Each pole of a Schuko outlet needs a spring contact, welded on a flat brass bar 5 mm wide. Datum: the pin's axis and the bar's top face.

The pin enters square to the bar and stops 0.8 mm above it. It is 4.8 mm thick, at full size from 3 mm above the bar upward; Europlug pins are 4.0 mm. The contact must hold a 3.8 mm gauge pin with at least 2 N. A whole plug, with two poles and its earth contacts, must come out below 54 N, so keep each pole's grip moderate. Current is up to 16 A.

The contact sits in an insulating channel along the bar, 7.4 mm wide, and 8.5 mm wide near the pin from 7.4 mm up. Nothing may rise above 10.1 mm, where a shutter moves. Along the bar you have 28 mm to one side of the pin and 3.5 mm to the other. The bar's centre is 0.8 mm off the pin's axis. We weld 320,000 of these a year.

A soft spring needs length, and the only length here is along the bar. So the contact is a fork lying that way: two leaves stand on edge, one each side of the pin, and meet in a U-shaped root 9 mm long, welded to the bar.

The material is phosphor bronze, 0.8 mm thick, stamped and formed in a progressive die, then tinned with its bar. Inside bend radii are 1.6 mm, twice the thickness.

The leaves run 17.5 mm from root to pin and close at 7° to a gap of 1.8 mm. I estimate 8 N a leaf on the gauge, which holds it with 2 × 8 × 0.13 = 2.1 N at low friction. A 4.8 mm pin meets 12 N a leaf. The bending stress near the root is then 12 × 15.5 / (5.4 × 0.8² / 6) = 323 MPa, within spring-temper bronze. Both forces need testing. Flared tops guide the pin's rounded tip in.

The model, in CadQuery:

```python
"""Pin contact. A fork: its root is welded on the bar, and its two long leaves stand on edge either side of the pin."""

from math import cos, radians, sin, sqrt, tan
import cadquery as cq

CONTACT_T = 0.8
CONTACT_WIDTH = 7
CONTACT_BEND_R = 1.6
FORK_BACK = -26.5
FORK_ROOT = -17.5
FORK_KINK = -14.5
FORK_SLOPE = -10
FORK_TIP = 3
ROOT_TOP, LEAF_FOOT, LEAF_TOP, LEAF_R, LEAF_ANGLE = 9.8, 2.8, 7.8, 2, 7  # the leaves close to 1.8: 8 N each on a pin of 3.8, 12 N on 4.8
ROOT_FOOT = CONTACT_T + CONTACT_BEND_R + LEAF_R
FLARE_WIDTH, FLARE_RISE, FLARE_LENGTH, FLARE_ANGLE = 5, 0.7, 1.5, 35
LEAF_Y = (CONTACT_WIDTH - CONTACT_T) / 2


def formed_strip(plane, rise, length, angle, radius, thickness, width):
    """Strip that runs along the plane's x axis, then bends by an angle towards its -y side."""
    a, h = radians(angle), thickness / 2
    miter = h * tan(a / 2)
    end_x, end_y = rise + length * cos(a), -length * sin(a)
    outer, inner = (rise + miter, h), (rise - miter, -h)
    return (
        cq.Workplane(plane)
        .polyline([
            (0, h),
            outer,
            (end_x + h * sin(a), end_y + h * cos(a)),
            (end_x - h * sin(a), end_y - h * cos(a)),
            inner,
            (0, -h),
        ])
        .close()
        .extrude(width / 2, both=True)
        .edges(cq.selectors.NearestToPointSelector(plane.toWorldCoords((*outer, 0)).toTuple()))
        .fillet(radius + thickness)
        .edges(cq.selectors.NearestToPointSelector(plane.toWorldCoords((*inner, 0)).toTuple()))
        .fillet(radius)
    )


# the leaf's outline, with a radius under its root
outline = (
    cq.Workplane("XZ")
    .moveTo(FORK_ROOT, ROOT_FOOT - LEAF_R)
    .threePointArc(
        (FORK_ROOT + LEAF_R - LEAF_R / sqrt(2), ROOT_FOOT - LEAF_R + LEAF_R / sqrt(2)),
        (FORK_ROOT + LEAF_R, ROOT_FOOT),
    )
    .lineTo(FORK_SLOPE, ROOT_FOOT)
    .lineTo(-FORK_TIP, LEAF_FOOT)
    .lineTo(FORK_TIP + 1, LEAF_FOOT)
    .lineTo(FORK_TIP + 1, LEAF_TOP)
    .lineTo(-FORK_TIP, LEAF_TOP)
    .lineTo(FORK_SLOPE, ROOT_TOP)
    .lineTo(FORK_ROOT, ROOT_TOP)
    .close()
    .extrude(CONTACT_WIDTH, both=True)
)

leaf = formed_strip(
    cq.Plane(origin=(FORK_ROOT, LEAF_Y, 0), xDir=(1, 0, 0), normal=(0, 0, 1)),
    FORK_KINK - FORK_ROOT,
    (FORK_TIP - FORK_KINK) / cos(radians(LEAF_ANGLE)),
    LEAF_ANGLE,
    CONTACT_BEND_R,
    CONTACT_T,
    2 * ROOT_TOP,
).intersect(outline)

# the flare stands on the leaf's top edge and leans away from the pin
flare = formed_strip(
    cq.Plane(
        origin=(0, LEAF_Y + FORK_KINK * tan(radians(LEAF_ANGLE)), LEAF_TOP),
        xDir=(0, 0, 1),
        normal=(cos(radians(LEAF_ANGLE)), -sin(radians(LEAF_ANGLE)), 0),
    ),
    FLARE_RISE,
    FLARE_LENGTH,
    FLARE_ANGLE,
    CONTACT_BEND_R,
    CONTACT_T,
    FLARE_WIDTH,
)
leaf = leaf.union(flare)

# the root is a U, open at the top
root_inside = (
    cq.Workplane("XY", origin=(FORK_BACK, 0, CONTACT_T))
    .box(FORK_ROOT - FORK_BACK, CONTACT_WIDTH - 2 * CONTACT_T, ROOT_TOP, centered=(False, True, False))
    .faces("<Z")
    .edges("|X")
    .fillet(CONTACT_BEND_R)
)
root = (
    cq.Workplane("XY", origin=(FORK_BACK, 0, 0))
    .box(FORK_ROOT - FORK_BACK, CONTACT_WIDTH, ROOT_TOP, centered=(False, True, False))
    .faces("<Z")
    .edges("|X")
    .fillet(CONTACT_BEND_R + CONTACT_T)
    .cut(root_inside)
)

result = root.union(leaf).union(leaf.mirror("XZ"))
```
